We need a true seat for the long rail and rack on a router's side beam, a welded tube with a face 150 high. Datum is the rail's centre line, 20 below the beam's top edge. The rail is 3580 mm long, the rack 3519.

- Rail: 23 wide, M6 screws every 60 on the datum. Its bearing blocks are 48 wide and clear the seat by 5.5.
- Rack: 24 x 24, module 2, teeth down. Its back is 41 below the datum, its M6 screws 49 below, every 120.

Rail and rack lie in one plane. Their distance must stay constant along the bed, or the pinion binds. Peak rack force is 2,700 N. The beam will be crooked from welding, and a long-bed mill can take the whole frame, but we can't handle loose bars over 2 m. We build 60 machines a year.

The beam can't be trusted as a reference, so the accurate faces are cut after this part is welded on. It starts as sawn S235 flat bar, which welds to the tube without trouble.

One rib does the locating. It runs from 11.5 to 41 below the datum, 29.5 wide: the rail stands on its upper edge and the rack lies up against its lower edge. One mill setting cuts both edges, so the rib's width fixes the distance to the mesh. It is 4 high, which leaves 1.5 under the passing blocks.

The pad is 70 wide, to take both screw rows, and 12 thick at the seats for the M6 threads. Two lengths of 1780 a side, with a 20 gap, keep each bar under 2 m. The gap falls between screws, so the 60 and 120 pitches carry on across it. The seats stay unpainted.

The part in CadQuery (millimetres):

```python
"""Bed pad. The seat of a long rail and its rack. The rail stands on the rib and the rack lies up against it, so the rib's width keeps the mesh even.
Its origin is the middle of its back, with y up and z out from the beam; the rail's centre line is at y = 22.
BED_PAD_Z, BED_RAIL_Z and PINION_Z are heights from the floor."""

import cadquery as cq


def row(count, pitch, middle=0):
    return [middle + (k - (count - 1) / 2) * pitch for k in range(count)]


def grid(across, along):
    return [(a, b) for a in across for b in along]


GUIDE = {25: dict(w=23)}
RAIL_PITCH = 60
RACK_PITCH = 120
PAD_T = 12
PAD_SHOULDER = 4
BED_PAD_L = 1780
BED_PAD_W = 70
BED_PAD_Z = 763
PAD_RAIL_HOLES, PAD_RACK_HOLES = row(30, RAIL_PITCH), row(15, RACK_PITCH)
BED_RAIL_Z = 785
MODULE = 2
TEETH = 24
PINION_R = MODULE * TEETH / 2
RACK_W, RACK_HOLE_Y = 24, 14  # 24 x 24 rack; its holes from the pitch line
PINION_Z = 698


def shouldered(length, width, thickness, shoulder):
    """A pad with a rib between the two y of shoulder."""
    y0, y1 = shoulder
    rib = (
        cq.Workplane("XY", origin=(0, (y0 + y1) / 2, 0))
        .rect(length, y1 - y0)
        .extrude(thickness + PAD_SHOULDER)
    )
    return cq.Workplane("XY").rect(length, width).extrude(thickness).union(rib)


BED_SHOULDER = (PINION_Z + PINION_R - MODULE + RACK_W - BED_PAD_Z, BED_RAIL_Z - GUIDE[25]["w"] / 2 - BED_PAD_Z)

result = (
    shouldered(BED_PAD_L, BED_PAD_W, PAD_T, BED_SHOULDER)
    .copyWorkplane(cq.Workplane("XY", origin=(0, 0, PAD_T)))
    .pushPoints(
        grid(PAD_RAIL_HOLES, [BED_RAIL_Z - BED_PAD_Z])
        + grid(PAD_RACK_HOLES, [PINION_Z + PINION_R + RACK_HOLE_Y - BED_PAD_Z])
    )
    .hole(6)
)
```
